Two hubs join a self-rolling toy ball to the frame that it turns in. We need 400,000 a year, two per toy. Distances run outward along the axle from the ball's centre.

- Bearing: a 6.2 mm bore in a split ABS shell, from 16.0 to 18.4 mm. The hub is laid in before the shell closes and must then stay in. The ball turns at 300 rpm.
- On one side only, a 3.0 mm steel shaft with a flat 0.5 mm deep, from 14.5 to its end at 18.8, must turn the hub.
- The gearbox ends at 14.4. A cap with an 8.7 mm hole surrounds the axle up to 18.9.
- The frame's channel starts at 19.4 and is 5.1 mm wide. It is open above to 20.7, then below; it widens to 7.5 mm at 24.0 and ends at 25.5.
- The frame goes on and off by hand, yet holds 30 N along the axle.
- Loads: 15 N across the axle, 80 mN m.

Acetal slides well on ABS and makes a good spring, so one moulding can be both journal and catch. The journal is 6.0 mm across. Under 15 N it sees 15 / (6 × 2.4) = 1 MPa on average, so grease is enough. An 8.2 mm flange on each side, with 0.15 mm of play, keeps it in the closed shell.

A D-shaped hole takes the shaft. On the other side it stays empty, and one mould serves both ends.

Outside, a 5.0 mm square key fills the channel. Its first 1.3 mm is solid for torque and side load, and extends upward to fill the channel's open top. Two slits then part it into a stiff blade and two prongs, 0.9 mm thick. Each barb must give way by 0.4 mm, which strains a prong by 3 × 0.9 × 0.4 / (2 × 3.7²) = 4 %, acceptable for an occasional snap. The barbs slope 31 degrees going in and 45 coming out, so the frame leaves harder than it enters.

The part in CadQuery (millimetres):

```python
"""Hub. Z runs outward along the axle from the ball's centre; +Y is up."""

import math

import cadquery as cq

END_IN = 16.0
JOURNAL_D = 6.0
BEARING_X = 18.4
LEAD_IN = 0.3
END_PLAY = 0.1
SHAFT_D = 3.0
SHAFT_END = 18.8
FLAT_DEPTH = 0.5
SHAFT_PLAY = 0.06
HUB_X, FLANGE_D, FLANGE_PLAY = (14.8, 19.4), 8.2, 0.15  # a flange on each side of the bearing keeps the hub in the shell
KEY_W, KEY_PLAY, KEY_END, KEY_LEAD = 5.0, 0.1, 25.4, (1.8, 0.7)  # a square key; its tip tapers
PRONG_X, PRONG_T, PRONG_H, PRONG_SLIT = 20.7, 0.9, 4.0, 1.0  # two slits part the key into a stiff blade and two sprung prongs
CATCH_X, BARB_H, BARB_LAND = 24.0, 0.45, 0.1  # each side of the frame snaps on with about 25 N and lets go at about 40 N


def hub_bore():
    """The D-hole: a slip fit on the output shaft. On the side without a shaft it stays empty."""
    bore = (SHAFT_D + SHAFT_PLAY) / 2
    depth = SHAFT_END + LEAD_IN - HUB_X[0]
    shaft_flat = cq.Workplane("XY", origin=(bore - FLAT_DEPTH, 0, HUB_X[0])).box(
        SHAFT_D, SHAFT_D, depth, centered=(False, True, False)
    )
    lead_in = cq.Solid.makeCone(
        bore + LEAD_IN, bore - FLAT_DEPTH - END_PLAY, LEAD_IN + FLAT_DEPTH + END_PLAY, pnt=cq.Vector(0, 0, HUB_X[0])
    )
    return (
        cq.Workplane("XY", origin=(0, 0, HUB_X[0]))
        .circle(bore)
        .extrude(depth)
        .cut(shaft_flat)
        .union(cq.Workplane(obj=lead_in))
    )


(back, face), flat = HUB_X, KEY_W / 2
neck, foot = (END_IN - FLANGE_PLAY, BEARING_X + FLANGE_PLAY), CATCH_X - KEY_PLAY / 2
r, flange = JOURNAL_D / 2, FLANGE_D / 2

journal = (
    cq.Workplane("XZ")
    .polyline([
        (0, back), (flange, back), (flange, neck[0] - LEAD_IN), (flange - LEAD_IN, neck[0]), (r, neck[0]), (r, neck[1]),
        (flange - LEAD_IN, neck[1]), (flange, neck[1] + LEAD_IN), (flange, face), (0, face),
    ])
    .close()
    .revolve(360, (0, 0, 0), (0, 1, 0))
)

# the key's solid root takes the torque and the side load, and fills the channel's open top
shoulder = math.sqrt(flange**2 - flat**2)
root = (
    cq.Workplane("XY", origin=(0, 0, face))
    .moveTo(-flat, -flat)
    .lineTo(flat, -flat)
    .lineTo(flat, shoulder)
    .threePointArc((0, flange), (-flat, shoulder))
    .close()
    .extrude(PRONG_X - face)
)

half = [(flat, PRONG_X), (flat, KEY_END - KEY_LEAD[0]), (flat - KEY_LEAD[1], KEY_END)]
blade = (
    cq.Workplane("YZ")
    .polyline(half + [(-y, z) for y, z in reversed(half)])
    .close()
    .extrude(flat - PRONG_T - PRONG_SLIT, both=True)
)

# prongs; the barbs slope 45 degrees to let go and 31 to go in
inner, crest = flat - PRONG_T, foot + BARB_H
prong = (
    cq.Workplane("XZ")
    .polyline([
        (inner - LEAD_IN, PRONG_X), (flat, PRONG_X), (flat, foot), (flat + BARB_H, crest), (flat + BARB_H, crest + BARB_LAND),
        (flat - KEY_PLAY, KEY_END), (inner, KEY_END), (inner, PRONG_X + LEAD_IN),
    ])
    .close()
    .extrude(PRONG_H / 2, both=True)
)

result = (
    journal
    .union(root)
    .union(blade)
    .union(prong)
    .union(prong.mirror("YZ"))
    .cut(hub_bore())
)
```
